Beside a robot's door, one white cover closes the right flank between the lower shell and the cap; 1,500 a year. Datum: robot's axis, z from the floor, door toward -y.

- Neighbours below and behind are 4 mm white shells, flush at radius 208, with 0.6 mm seams. The lower shell's top is at z = 622, the rear seam at y = 0.
- A rail behind the rear seam has a face of radius 204 and M4 threads at y = -9.5, z = 650 and 756. A 38 mm strip hides the screws, whose heads must lie flush.
- The lower edge may be bonded to the lower shell's inside, which is free from the rail's edge at y = -16 to x = 145, where the shield below the door begins.
- The shut door's edge is at x = 143.5. The door turns at radius 195. A 10 mm brush seals it from behind this cover.
- The cap's hem, at radius 203, runs from z = 822 at y = -135 through 846 at -90 to 865 at 0, and must be hidden.
- People push it with 50 N and wipe it.

It is a visible white cover with a curved outline, so it is moulded in ABS, like the shells that it meets. The wall is 4 mm. A countersunk M4 head takes 2.4 mm of that and leaves 1.6 mm under it. The two screw holes are drilled and countersunk after moulding.

The cover follows radius 208 from the rear seam to y = -150, where it ends beside the door's edge. Behind it the door has 9 mm of room, which the brush fills. The top edge climbs to z = 878 at the rear seam, 13 mm above the cap's hem, and hides it.

Screws at the rear alone would leave the door side loose. So a tongue, 2 mm thick, reaches 10 mm down inside the lower shell and is bonded there. The edges beside the door and under the cap are rounded by 3 mm for hands.

The model, in CadQuery:

```python
"""Right cheek."""

import math
import cadquery as cq

FAR = 300  # reach of a cut that goes right through
LEAD_IN = 0.5
CLEAR = {3: 3.4, 4: 4.5, 5: 5.5, 6: 6.6}  # clearance holes, ISO 273 medium
SINK = {3: 6.72, 4: 8.96}  # heads of ISO 10642
WALL, THIN, GAP = 4, 3, 0.6  # white shells, other mouldings, and the seam between two covers
HEIGHT = 970
BODY_R = 208
SILL_Z = 622
CHEEK_EDGE = [(-150.5, SILL_Z), (-147.5, 720), (-146, 805)]  # y, z of the edge beside the door
CHEEK_TOP = [(-146, 805), (-140, 835), (-121, 854), (-85, 864), (0, 878)]
SHELL_EDGE_R = 3
CHEEK_LAP_X, CHEEK_LAP_Y, CHEEK_LAP_H, CHEEK_LAP_T, CHEEK_BEVEL = 163, -18, 10, 2, 0.4
BROW_SLOPE = 0.17  # across the seam
SEAM_SCREW_Y = 9.5
SEAM_SCREW_SUNK = 0.2
CHEEK_SCREW_Z = (650, 756)


def sunk_hole(d, depth, sunk=0.0):
    r, head = CLEAR[d] / 2, SINK[d] / 2 + sunk
    return turned((0, -depth), (r, -depth), (r, r - head), (head + 0.5, 0.5), (0, 0.5))


def turned(*points):
    """A solid of revolution about z, from the corners (r, z) of its section."""
    return cq.Workplane("YZ").polyline(points).close().revolve(360, (0, 0), (0, 1))


def on_shell_rim(edge):
    """Whether this is an outer edge that runs beside the door or under the cap."""
    p = edge.positionAt(0.5)
    return p.z > SILL_Z + WALL and abs(p.y) > GAP and math.hypot(p.x, p.y) > BODY_R - 0.1


def cheek_outline():
    upright = cq.Edge.makeThreePointArc(*[cq.Vector(*p) for p in CHEEK_EDGE])
    return (
        cq.Workplane("YZ")
        .moveTo(*CHEEK_EDGE[0])
        .threePointArc(*CHEEK_EDGE[1:])
        .spline(CHEEK_TOP[1:], tangents=[upright.tangentAt(1), cq.Vector(1, BROW_SLOPE)], includeCurrent=True)
        .lineTo(0, SILL_Z)
        .close()
    )


def cheek_lap():
    """The tongue under the cheek's lower edge, which is bonded inside the lower shell."""
    back, tip, root = BODY_R - WALL, SILL_Z - CHEEK_LAP_H, SILL_Z + GAP + THIN
    lap = turned((back - CHEEK_LAP_T, tip), (back, tip + LEAD_IN), (back, root + CHEEK_LAP_T), (back - CHEEK_LAP_T, root))
    return lap.intersect(
        cq.Workplane().box(FAR, FAR, FAR).translate((CHEEK_LAP_X + FAR / 2, CHEEK_LAP_Y - FAR / 2, SILL_Z))
    )


def cheek_moulding():
    seam = cq.Workplane().box(FAR, FAR, HEIGHT, centered=False).translate((0, -GAP / 2, 0))
    return (
        turned((BODY_R - WALL, SILL_Z + GAP - CHEEK_BEVEL), (BODY_R, SILL_Z + GAP), (BODY_R, HEIGHT), (BODY_R - WALL, HEIGHT))
        .intersect(cheek_outline().extrude(FAR))
        .cut(seam)
        .edges()
        .filter(on_shell_rim)
        .fillet(SHELL_EDGE_R)
        .union(cheek_lap())
    )


cheek = cheek_moulding()

# Radial screws beside the seam
screw_angle = math.degrees(math.asin(-SEAM_SCREW_Y / BODY_R))
screw_hole = sunk_hole(4, 2 * WALL, SEAM_SCREW_SUNK).rotate((0, 0, 0), (0, 1, 0), 90)
for z in CHEEK_SCREW_Z:
    cheek = cheek.cut(screw_hole.translate((BODY_R, 0, z)).rotate((0, 0, 0), (0, 0, 1), screw_angle))

result = cheek
```
